A window in the side of a robot's cast forearm lets a fitter reach the screws inside, and this part closes it. The window is 128 × 44 mm. Round it lies a milled seat of 148 × 64 mm with corners of 7 mm radius and eight M3 threads: from the window's centre, 22 and 66 mm to each side along the arm and 27 mm up and down. The part also carries a bought clamp inside the arm, which holds two 9 mm leads against the twist of the forearm's roll. The clamp is drawn up from outside by one M5 screw, 47 mm from the centre toward the wrist. The arm moves fast, so weight counts, and the camera's subject can mirror this side. Sixty a year.

A flat plate fits the milled seat, so I cut it by laser from 3 mm aluminium 5052. It weighs about 72 g, where steel of that thickness would weigh three times as much.

At 146 × 62 mm with 6 mm corners, it lies in the seat with 1 mm of play all round, and the screws place it. Eight 3.4 mm holes match the threads; the inner four keep the span between screws to 44 mm, close to where the clamp pulls.

A 5.5 mm hole takes the clamp's M5 screw. Since the clamp rides on the cover, the fitter can fix the leads to it on the bench side of the window, then close it without reaching inside. The edges are tumbled and the plate is powder coated black against reflections.

The model, in build123d:

```python
"""Forearm cover."""

from typing import NamedTuple
from build123d import *

FRONT = (1, 0, 0)
LEFT = (0, 1, 0)
UP = (0, 0, 1)
CLEAR = {3: 3.4, 4: 4.5, 5: 5.5, 6: 6.6, 8: 9, 10: 11, 12: 13.5, 16: 17.5}  # ISO 273 medium
COVER_T = 3  # flat aluminium covers


class Seat(NamedTuple):
    """A machined round recess: centre of its mouth, the way out, diameter, depth, lead-in, and how far it is cleared above."""
    at: tuple
    way: tuple
    d: float
    deep: float
    lead: float = 0
    over: float = 0


class Pocket(NamedTuple):
    """A milled face or pocket: its outline on the floor's plane, and how high it is cleared."""
    floor: Plane
    outline: Sketch
    high: float


def facing(at, way):
    """A place whose z points along way."""
    return Location(Plane(at, x_dir=LEFT if abs(Vector(way).X) > 0.5 else FRONT, z_dir=way))


def corners(x, y, at=(0, 0)):
    return [(at[0] + i * x, at[1] + j * y) for i, j in ((1, 1), (-1, 1), (-1, -1), (1, -1))]


def outline(points, r=0):
    with BuildSketch() as sketch:
        Polygon(*points, align=None)
        if r:
            fillet(sketch.vertices(), r)
    return sketch.sketch


def cutter(f):
    """The metal that one hole or seat takes away, with its mouth at the origin."""
    r = f.d / 2
    if isinstance(f, Seat):
        wall = [(r + f.lead, f.over + 0.01), (r + f.lead, 0), (r, -f.lead)] if f.lead else [(r, f.over + 0.01)]
        profile = [(0, f.over + 0.01), *wall, (r, -f.deep), (0, -f.deep)]
    else:
        wall = [(f.sink[0] / 2, 0.01), (f.sink[0] / 2, -f.sink[1]), (r, -f.sink[1])] if f.sink[0] else [(r, 0.01)]
        if f.cone:
            wall = [(f.cone / 2 + 0.01, 0.01), (r, r - f.cone / 2)]
        tip = f.deep + f.run_out if f.blind else 0
        foot = [(r, -f.deep), (f.core / 2, -f.deep), (f.core / 2, -tip), (0, -tip - (0.3 if f.jigged else 0.18) * f.core)] if f.blind else [(r, -f.deep - 0.01), (0, -f.deep - 0.01)]
        profile = list(dict.fromkeys([(0, 0.01), *wall, *foot]))
    return Solid.revolve(Plane.XZ * outline(profile).face(), 360, Axis.Z)


def machine(*features):
    """Cuts holes, seats and pockets out of the part being built."""
    tools = []
    for f in features:
        if isinstance(f, Pocket):
            tools.append(Solid.extrude(f.floor * f.outline.face(), f.floor.z_dir * f.high))
        else:
            tool = cutter(f)
            tools += [facing(p, f.way) * tool for p in ([f.at] if isinstance(f, Seat) else f.at)]
    add(tools, mode=Mode.SUBTRACT)


def slab(sketch, thick, *features):
    """A flat piece on z = 0, with its holes."""
    with BuildPart() as piece:
        extrude(sketch, thick, dir=UP)
        if features:
            machine(*features)
    return piece.part


COIL_PITCH = 21
COIL_END_X = 525
FOREARM_COVER_X = 441
FOREARM_COVER = (73, 31)
FOREARM_COVER_BOLTS = corners(66, 27) + corners(22, 27)
LEAD_CLAMP_AT = (COIL_END_X - 1.75 * COIL_PITCH - FOREARM_COVER_X, 0)


def pierced(sketch, *holes):
    """An outline less its cut-outs: sketches, or (diameter, centres)."""
    with BuildSketch() as flat:
        add(sketch)
        for hole in holes:
            if isinstance(hole, tuple):
                with Locations(*hole[1]):
                    Circle(hole[0] / 2, mode=Mode.SUBTRACT)
            else:
                add(hole, mode=Mode.SUBTRACT)
    return flat.sketch


result = slab(pierced(outline(corners(*FOREARM_COVER), 6), (CLEAR[3], FOREARM_COVER_BOLTS), (CLEAR[5], [LEAD_CLAMP_AT])), COVER_T)
```
